In the elbow of a robot arm, a servo motor drives a reducer on the same axis. One part must centre both and carry them in the cast housing. Thirty are needed a year.

Datum: the reducer's mounting face, on the axis. Depths run toward the motor.
- Reducer: flange 93 mm, pilot 56 mm and 3 mm long, eight M5 screws on an 82 mm circle. The first lies 22.5° from the middle of a motor side.
- Motor: 60 mm square, face at 18 mm depth, pilot 50 × 3 mm, four M4 screws at its corners on a 70 mm circle, 14 mm shaft. A 1.5 mm O-ring lies round the pilot and must seal.
- Housing: 93 mm seat, 4 mm deep, floor at 53 mm, with a 64 mm square opening for the motor. The eight M5 screws end in its threads.
- A wiring sleeve of 93.3 mm bore surrounds the part.
- Peak reaction torque: 107 N m.

The housing's floor lies 35 mm behind the motor's face, so the part becomes a cup: a web between motor and reducer, and a skirt round the motor that stands on the floor. Both pilots and the seat must share one axis, which suits turning from 6061 bar.

The outside is 92.9 mm, 0.1 mm under the seat, and stays plain so that the sleeve passes. The web is 10 mm thick between the two recesses, with a 22 mm hole for the shaft. A step of 54 mm, 1.2 mm deep, squeezes the O-ring by a fifth.

A round bore that cleared the motor's corners would cut into the screw holes. I therefore mill the skirt out 64 mm square with 10 mm corner radii. The 5.5 mm screw holes then keep about 3 mm of wall toward the motor. At their 41 mm radius, 107 N m is 2.6 kN, shared by eight clamped screws.

The model, in OpenSCAD:

```openscad
// J3 motor plate.

$fn = 192;
eps = 0.01;

SEAT_FIT = 0.1;  // play of a plate in its link
LEAD_IN = 0.5;

// Reducer, size 20
od = 93;
pilot = 56;
pilot_h = 3;
pcd = 82;
count = 8;
screw_clear = 5.5;  // M5
well = 49;

// Servo, 400 W
motor_pilot = 50;
motor_pilot_h = 3;
motor_pcd = 70;
motor_screw = 4;
motor_screw_pitch = 0.7;
motor_screw_depth = 10;

// O-ring seat
gland = 54;
gland_h = 1.2;

PLATE_T = 14;
SPIGOT_H = 4;
MOTOR_WINDOW = 64;
window_r = 10;
shaft_bore = 22;

face = -PLATE_T - SPIGOT_H;
low = -well - SPIGOT_H;
recess = -pilot_h - 1;
pilot_end = face + motor_pilot_h + 1;
plate_d = od - SEAT_FIT;

// Revolves a profile of [diameter, height] about Z.
module turned(profile)
    rotate_extrude()
        polygon([for (p = profile) [p[0] / 2, p[1]]]);

module circle_of(pcd, count, start = 0)
    for (k = [0 : count - 1])
        rotate([0, 0, start + 360 * k / count])
            translate([pcd / 2, 0, 0])
                children();

// A tapped hole that goes up from z = 0, with its deeper pilot and drill point.
module tapped_hole(d, pitch, depth) {
    pilot_d = d - pitch;
    pilot_depth = depth + 3 * pitch;
    turned([
        [0, -eps], [d, -eps], [d, depth],
        [pilot_d, depth], [pilot_d, pilot_depth],
        [0, pilot_depth + pilot_d / 2 * tan(20)]
    ]);
}

// A cup round the motor. Where the seat is as wide as the reducer, as here,
// the skirt stands on the seat's floor and is milled out square.
module motor_plate_blank()
    turned([
        [pilot + 2 * LEAD_IN, 0],
        [pilot, -LEAD_IN],
        [pilot, recess],
        [shaft_bore + 2 * LEAD_IN, recess],
        [shaft_bore, recess - LEAD_IN],
        [shaft_bore, pilot_end],
        [motor_pilot, pilot_end],
        [motor_pilot, face + gland_h + 0.3],
        [motor_pilot + 0.6, face + gland_h],
        [gland, face + gland_h],
        [gland, low],
        [plate_d - 2 * LEAD_IN, low],
        [plate_d, low + LEAD_IN],
        [plate_d, -LEAD_IN],
        [plate_d - 2 * LEAD_IN, 0]
    ]);

module motor_window()
    translate([0, 0, face - well])
        linear_extrude(well)
            offset(r = window_r)
                square(MOTOR_WINDOW - 2 * window_r, center = true);

difference() {
    motor_plate_blank();
    motor_window();

    // reducer screws
    circle_of(pcd, count, 22.5)
        translate([0, 0, low - 1])
            cylinder(d = screw_clear, h = 1 - low + eps);

    // motor screws
    translate([0, 0, face])
        circle_of(motor_pcd, 4, 45)
            tapped_hole(motor_screw, motor_screw_pitch, motor_screw_depth);
}
```
